A robot joint is held without power by a pin that blocks a star on the motor shaft. The star is clamped between two friction washers and slips if overloaded. Radii are from the shaft axis.

- The shaft is 19.06 mm in diameter and turns at up to 3,030 rpm. The star must be free to turn on it.
- The washers are 27 mm across, one on each side, pressed together with 400 N. They are greased bronze, friction 0.06 to 0.10.
- At least 0.35 Nm must hold at the shaft.
- The pin's head is 9.5 mm across, centred at radius 33.5 mm. When raised it blocks the first 2 mm above the lower washer.
- The pin needs 4 ms to rise between two passing arms.
- Three hexagon spacers, 4.5 mm across flats, stand at radius 33.5 mm and must never be touched.
- 4,000 a year.

The number of arms comes first. Head and arm together block about 20° of a turn. At 3,030 rpm, or 18,180°/s, three arms leave 100°, which is 5.5 ms. Four would leave 70° and 3.9 ms, too short.

The arms end at radius 30.3 mm. That overlaps the pin's head by 1.5 mm and passes the spacers' corners by over 0.5 mm. The star is 1.5 mm thick, so the raised head covers its whole edge.

The hub matches the 27 mm washers, and its 19.3 mm bore turns freely. The friction torque is 2 × 0.06 × 400 N × 11.6 mm = 0.56 Nm at worst.

I cut it from spring steel strip, because the arms are struck. They taper from 6 to 3.5 mm, which keeps them light and lets them spring. At the highest slip torque, 0.93 Nm, the arm's root sees about 60 MPa; the strike adds to that. Fillets of 2 mm ease the roots.

The part in OpenSCAD (millimetres):

```openscad
// Large brake star. The arms taper, so that they are light and spring when they strike the pin.

$fn = 96;

WASHER_W = 4;
STAR_T = 1.5;
STAR_ARM_W = [6, 3.5];  // an arm's root and tip
STAR_CLEAR = 3.2;  // from an arm's tip to the spacers' axes

shaft_r = 20 / 2;
stator_r = 60 / 2;
star_arms = 3;  // so few that the pin has 4 ms to rise between two at full speed
step_r = shaft_r - 0.5;
post_r = stator_r + 3.5;

hub = step_r + WASHER_W;
tip = post_r - STAR_CLEAR;
root_w = STAR_ARM_W[0];
tip_w = STAR_ARM_W[1];
root_fillet = 2;
tip_fillet = 0.4;

module arm() {
    polygon([[hub - 1, -root_w / 2], [tip, -tip_w / 2], [tip, tip_w / 2], [hub - 1, root_w / 2]]);
}

module outline() {
    offset(r = tip_fillet) offset(delta = -tip_fillet)
        offset(r = -root_fillet) offset(delta = root_fillet)
            union() {
                for (i = [0 : star_arms - 1])
                    rotate(i * 360 / star_arms) arm();
                circle(hub);
            }
}

linear_extrude(STAR_T)
    difference() {
        outline();
        circle(step_r + 0.15);
    }
```
